- Holds the three blades of a C20 mains inlet in a steel panel; 20,000 a year.
- Datum: inlet centre on the panel's front face.
- Panel: 1 mm painted steel; opening 32.1 × 24.1 mm, widened to 36.3 mm over the middle 10.8 mm of its height. Fitted from the front without tools, and free of rattle.
- An earth post stands to the left: its edge is 21 mm away in front of the panel, and its head 19.2 mm away behind it.
- Connector: C19, needing a recess 29 × 21 mm, 20 mm deep.
- Blades: 6 × 2 mm, at (±6.5, -4) and (0, 4), with notches of 0.8 mm radius in their edges, 2 mm ahead of their rear shoulders. Power blades project 14 mm into the recess, the earth blade 17 mm.
- Solder tabs are riveted on behind, and leads soldered 8 mm back.
- 60 N push or pull from the cord; 16 A, 230 V.

Blades that must neither tilt nor pull out are best moulded in. The body is therefore PA6-GF30 V0, insert moulded, and the nylon fills the blades' notches to lock them. The grade is flame retardant and stands brief heat from the soldering behind.

A 3 mm floor takes in the whole of each notch. The recess has 0.5 degrees of draft, opening toward the mouth.

The 38 × 29 mm flange hides the opening and takes the push. The pull goes to two side latches, 10 mm wide and 1.1 mm thick, rooted in the side walls just ahead of the floor and formed by two slides. They stand 1 mm clear of the body and bend 0.8 mm on entry: 1.5 × 1.1 × 0.8 / 11.2² = 1.1% strain. Their catches slope 18 degrees, so they wedge on the painted sheet and take out the play. Holding 60 N is to be tested, since the slope relies partly on friction.

The model, in FreeCAD:

```python
"""Inlet body."""

from math import radians, tan
import FreeCAD as App
import Part
from FreeCAD import Vector

SHEET = 1
DRAFT = 0.5
BEZEL_T = 3
BEZEL_R = 0.8
BEZEL_EDGE = 0.3
SKIN = 1.2
ROOT_R = 0.4
PLAY = 0.4  # of a moulding in its cut-out
LATCH_L = 12
BARB = 1
RAMP = 4
CATCH_ANGLE = 18  # the painted panel holds each latch 0.2 back on this slope, so that it clamps
CATCH = SHEET + BARB * tan(radians(CATCH_ANGLE))  # depth of a barb's tip
INLET_W = 38
INLET_H = 29
INLET_CUT_W, INLET_CUT_H, INLET_CUT_R = 32.1, 24.1, 3
RECESS_W, RECESS_H, RECESS_R, RECESS_L = 29, 21, 2.5, 20
INLET_FLOOR = 3
INLET_BACK = RECESS_L + INLET_FLOOR - BEZEL_T
WING_W, WING_T, WING_GAP, WING_ROOT = 10, 1.1, 1, 3  # the sprung side latches
WING_SPAN = INLET_CUT_W - PLAY + 2 * (WING_GAP + WING_T)
BLADE_W, BLADE_T = 6, 2
BLADE_NOTCH, NOTCH_Z = 0.8, 2
BLADES = {"line": (-6.5, -4), "neutral": (6.5, -4), "earth": (0, 4)}


def rounded_rect(width, height, radius, z):
    x, y = width / 2 - radius, height / 2 - radius
    corners = [(x, y, 0), (-x, y, 90), (-x, -y, 180), (x, -y, 270)]
    arcs = [
        Part.makeCircle(radius, Vector(cx, cy, z), Vector(0, 0, 1), angle, angle + 90)
        for cx, cy, angle in corners
    ]
    edges = []
    for arc, following in zip(arcs, arcs[1:] + arcs[:1]):
        edges += [arc, Part.makeLine(arc.Vertexes[-1].Point, following.Vertexes[0].Point)]
    return Part.Wire(edges)


def tapered_block(width, height, radius, start, end, taper):
    """A rounded block that narrows from z = start to z = end, or widens if taper < 0"""
    inset = abs(end - start) * tan(radians(taper))
    return Part.makeLoft(
        [
            rounded_rect(width, height, radius, start),
            rounded_rect(width - 2 * inset, height - 2 * inset, radius - inset, end),
        ],
        True,
        True,
    )


def barb_line(wall):
    """A latch's barb on a wall at that distance: sloped catch, tip and ramp"""
    return [(wall, -SHEET), (wall + BARB, -CATCH), (wall + BARB, -CATCH - 0.5), (wall, -CATCH - RAMP)]


def blade_slot():
    """z = 0 is the back of the inlet; two notches key the blade in its floor."""
    notches = [
        Part.makeCylinder(BLADE_NOTCH, 2 * BLADE_T, Vector(x, -BLADE_T, NOTCH_Z), Vector(0, 1, 0))
        for x in (-BLADE_W / 2, BLADE_W / 2)
    ]
    slot = Part.makeBox(BLADE_W, BLADE_T, 2 * INLET_FLOOR, Vector(-BLADE_W / 2, -BLADE_T / 2, 0))
    return slot.cut(notches)


def recess():
    """The room for a C19 connector."""
    room = tapered_block(RECESS_W, RECESS_H, RECESS_R, BEZEL_T - RECESS_L, BEZEL_T, -DRAFT)
    floor = min(room.Faces, key=lambda face: face.CenterOfMass.z)
    return room.makeFillet(ROOT_R, floor.Edges)


def wings():
    """The inlet's side latches, rooted beside its floor"""
    outer, root = WING_SPAN / 2, SHEET + LATCH_L
    inner, wall = outer - WING_T, RECESS_W / 2 + SKIN / 2
    outline = [
        (inner, -SHEET),
        *barb_line(outer),
        (outer, -root - WING_ROOT / 2),
        (wall, -root - WING_ROOT),
        (wall, -root),
        (inner, -root),
    ]
    middle = Part.makePolygon([Vector(x, 0, z) for x, z in outline + outline[:1]])
    side = middle.makeOffset2D(-WING_W / 2 * tan(radians(DRAFT)), 2)
    wing = Part.makeLoft(
        [
            side.translated(Vector(0, -WING_W / 2, 0)),
            middle,
            side.translated(Vector(0, WING_W / 2, 0)),
        ],
        True,
        True,
    )
    return [wing, wing.mirror(Vector(0, 0, 0), Vector(1, 0, 0))]


bezel = tapered_block(INLET_W, INLET_H, BEZEL_R, 0, BEZEL_T, DRAFT)
body = tapered_block(
    INLET_CUT_W - PLAY, INLET_CUT_H - PLAY, INLET_CUT_R + PLAY, 0, -INLET_BACK, DRAFT
)
inlet = bezel.fuse(body).cut(recess())
front = max(inlet.Faces, key=lambda face: face.CenterOfMass.z)
inlet = inlet.makeChamfer(BEZEL_EDGE, front.Edges).fuse(wings())
for x, y in BLADES.values():
    inlet = inlet.cut(blade_slot().translated(Vector(x, y, -INLET_BACK)))

result = inlet
Part.show(result)
```
